Inside a robot's elbow, a belt pulley at the back must turn a hollow reducer at the front, with cables passing through both. The link between them is yours. Datum is the rear end of the reducer's input shaft, 38 mm outside, of which the last 12 mm are free to grip. A ball bearing of 35 × 47 × 7 mm starts 175 mm behind the datum. Directly behind the bearing comes the pulley, which is centred by its own 35 mm bore, 4 mm deep, is held by four M3 screws on a 29 mm circle, and should clamp the bearing's inner ring.

A separate cable liner, 19 mm outside, runs through the middle and must not be touched. Expect 2.4 N m, 3,100 rpm and constant reversing. Build 1,000 a year.

Constant reversing asks for low inertia. In 6061-T6 the tube weighs about 0.38 kg; steel would be 1.1 kg. It is turned from tube, 197.7 mm long.

The pulley's screws decide the bore. On a 29 mm circle inside a 35 mm end, M3 threads need metal on both sides, and a 23 mm bore leaves 1.5 mm each way. It also clears the liner by 2 mm all round.

At the front, a 38 mm socket 12 mm deep takes the reducer's shaft. The tube grows to 46 mm there, so that two M4 set screws at right angles find 4 mm of wall; they have to hold 2.4/0.019 = 126 N. The middle is 38 mm outside, which forms the shoulder for the bearing. The seat is 34.98 mm, a sliding fit, because the pulley clamps the ring against that shoulder. From shoulder to tube end is 10.7 mm, 0.3 mm less than the ring's 7 and the pulley bore's 4 together. At the full 11 mm the pulley could stop on the tube's end and leave the ring loose, since a bearing of this size may be 0.12 mm narrower. At 10.7 mm even such a narrow ring leaves 0.18 mm for the length tolerances of seat and pulley bore.

The part in CadQuery (millimetres):

```python
"""J4 drive tube. z = 0 is its front end, 12 mm ahead of the brief's datum; z runs back toward the pulley."""

import cadquery as cq

LEAD = 0.5  # lead-in of seats, spigots and shaft ends
SLIP = 0.02  # one ring of each bearing is pressed or clamped, the other slides

J4_SEAT = -170
J4_LEDGE = 46
J4_SHAFT = 38
J4_TAIL = 44
J4_PLATE_THICK = 10
DRIVE_FROM = J4_SEAT + J4_TAIL - 12
DRIVE_SEAT, DRIVE_BORE, DRIVE_SPIGOT = 35, 23, 4  # the J4 pulley is centred on the tube's end and screwed to it, and clamps the bearing's inner ring
DRIVE_GAP = 0.3  # from the tube's end to the bottom of the pulley's bore, so that the pulley meets even a narrow ring first
DRIVE_LONG = J4_LEDGE + J4_PLATE_THICK + DRIVE_SPIGOT - DRIVE_GAP - DRIVE_FROM

collar = J4_SHAFT / 2 + 4
body = (DRIVE_SEAT + 3) / 2
seat = (DRIVE_SEAT - SLIP) / 2
socket = J4_SHAFT / 2
bore = DRIVE_BORE / 2
shoulder = DRIVE_LONG + DRIVE_GAP - DRIVE_SPIGOT - 7

# (radius, z) up the outside and back down the bore
tube = (
    cq.Workplane("XZ")
    .polyline([
        (collar - LEAD, 0),
        (collar, LEAD),
        (collar, 16 - LEAD),
        (collar - LEAD, 16),
        (body, 16),
        (body, shoulder - LEAD),
        (body - LEAD, shoulder),
        (seat, shoulder),
        (seat, DRIVE_LONG - LEAD),
        (seat - LEAD, DRIVE_LONG),
        (bore + LEAD, DRIVE_LONG),
        (bore, DRIVE_LONG - LEAD),
        (bore, 12 + LEAD),
        (bore + LEAD, 12),
        (socket, 12),
        (socket, LEAD),
        (socket + LEAD, 0),
    ])
    .close()
    .revolve(360, (0, 0), (0, 1))
)

# set screws, M4
set_screw = cq.Workplane("YZ", origin=(collar - 4.7, 0, 7)).circle(4 / 2).extrude(4.9)
tube = tube.cut(set_screw).cut(set_screw.rotate((0, 0, 0), (0, 0, 1), 90))

# pulley screws, M3: thread 9.5 deep, drilled 2.5 to 10.5
pulley_tap = (
    cq.Workplane("XZ")
    .polyline([
        (0, -10.5 - 0.18 * 2.5),
        (2.5 / 2, -10.5),
        (2.5 / 2, -9.5),
        (3 / 2, -9.5),
        (3 / 2, 0.2),
        (0, 0.2),
    ])
    .close()
    .revolve(360, (0, 0), (0, 1))
    .val()
)
pulley_taps = (
    cq.Workplane("XY", origin=(0, 0, DRIVE_LONG))
    .polarArray(29 / 2, 45, 360, 4)
    .eachpoint(lambda loc: pulley_tap.moved(loc), useLocalCoordinates=True)
)
for tap in pulley_taps.vals():
    tube = tube.cut(cq.Workplane(obj=tap))

result = tube
```
